- Three of these join the two side plates of a robot's lower leg, so that both bend as one when the body sways. That makes 150 a year.
- Datum: halfway between the plates. Their inner faces lie 75 mm to each side.
- Each plate has a 16 mm seat, 3 mm deep, with a 9 mm hole behind it for an M8 x 25 screw. The screw's head bears 12 mm outside the plate's inner face.
- Load: 100 N sideways at the knee, 380 mm above the ankle, shared by the three.
- The plates must stand parallel, because a bearing in one has to line up with a drive on the other.
- A light plastic cover hangs on the spacers, and its holes will be made to suit them.
- Dry, indoors.

The spacer sets distance and squareness, so its two shoulders are what count. I turn it from 30 mm bright 6061-T6 bar, which needs no work on the outside, and face both shoulders 150 mm apart. The general ±0.5 mm of ISO 2768-m would let two spacers in one leg differ by 1 mm, which tilts the plates. So the drawing asks for 150 ±0.1 mm, and that the three of a leg match within 0.02 mm from shoulder to shoulder. An error that all three share only changes the plates' distance. The spacers are compared under a dial gauge, each standing on its lower shoulder with the spigot in a ring, and are bagged in threes.

The load is 100 N × 380 mm = 38 N m over three spacers. An M8 screw clamps with roughly 20 kN, and a 30 mm shoulder under that force doesn't begin to lift before 20,000 × 30 / 8 = 75 N m. One spacer could take it all, so a thicker bar would gain nothing.

A 15.95 mm spigot at each end drops into the plate's seat. It is 2.5 mm long against a 3 mm seat, so the shoulder always touches first. The screw then has 15.5 mm of thread in the aluminium, nearly two diameters; I tap 18 mm deep to leave it room.

CAD program (build123d, mm):

```python
"""Shank spacer."""

import math
from build123d import *

PITCH = {2.5: 0.45, 3: 0.5, 4: 0.7, 5: 0.8, 6: 1.0, 8: 1.25}
PLAY = 0.05
LEAD = 0.5
CHEEK_IN = 75  # shoulder to shoulder 150 ±0.1, and the three of a leg match within 0.02
SPACER_D = 30
SPACER_PILOT = 16
Z = Vector(0, 0, 1)
CUT = Mode.SUBTRACT


def outline(points):
    """A face through corners (u, v) or (u, v, radius)."""
    spots, arcs = [Vector(p[0], p[1]) for p in points], []
    for k, p in enumerate(points):
        here, r = spots[k], p[2] if len(p) > 2 else 0
        a, b = (spots[k - 1] - here).normalized(), (spots[(k + 1) % len(spots)] - here).normalized()
        half = math.acos(max(-1, min(1, a.dot(b)))) / 2
        arcs.append((here + a * (r / math.tan(half)), here + (a + b).normalized() * (r / math.sin(half) - r), here + b * (r / math.tan(half))) if r else (here,))
    edges = []
    for arc, after in zip(arcs, arcs[1:] + arcs[:1]):
        edges += [Edge.make_three_point_arc(*arc)] if len(arc) > 1 else []
        edges.append(Edge.make_line(arc[-1], after[0]))
    return Face(Wire(edges))


def turned(profile, at=Plane.XY, mode=Mode.ADD):
    """Revolves corners (diameter, z) or (diameter, z, chamfer) about the plane's normal."""
    spots, points = [Vector(p[0] / 2, p[1]) for p in profile], []
    for k, p in enumerate(profile):
        ways = [(spots[j % len(spots)] - spots[k]).normalized() * p[2] for j in (k - 1, k + 1)] if len(p) > 2 and p[2] else [Vector()]
        points += [tuple(spots[k] + way)[:2] for way in ways]
    return revolve(at * (Plane.XZ * outline(points)), Axis(at.origin, at.z_dir), mode=mode)


def sunk(points, way, profile, mode=CUT):
    """One turned shape at each point, its z along way."""
    add([turned(profile, Plane(p, z_dir=way), Mode.PRIVATE) for p in points], mode=mode)


def tap(points, way, m, depth):
    """Blind threads, with the tap drill three pitches deeper."""
    core = round(m - PITCH[m] + 0.01, 1) if m > 2.5 else 2.05
    bottom = depth + 3 * PITCH[m]
    sunk(points, way, [(0, 0), (m, 0), (m, -depth), (core, -depth), (core, -bottom), (0, -bottom - 0.18 * core)])


end = CHEEK_IN + 2.5
with BuildPart() as part:
    turned([(0, end), (SPACER_PILOT - PLAY, end, LEAD), (SPACER_PILOT - PLAY, CHEEK_IN), (SPACER_D, CHEEK_IN, LEAD), (SPACER_D, -CHEEK_IN, LEAD),
            (SPACER_PILOT - PLAY, -CHEEK_IN), (SPACER_PILOT - PLAY, -end, LEAD), (0, -end)])
    for s in (1, -1):
        tap([(0, 0, s * end)], Z * s, 8, 18)

result = part.part
```
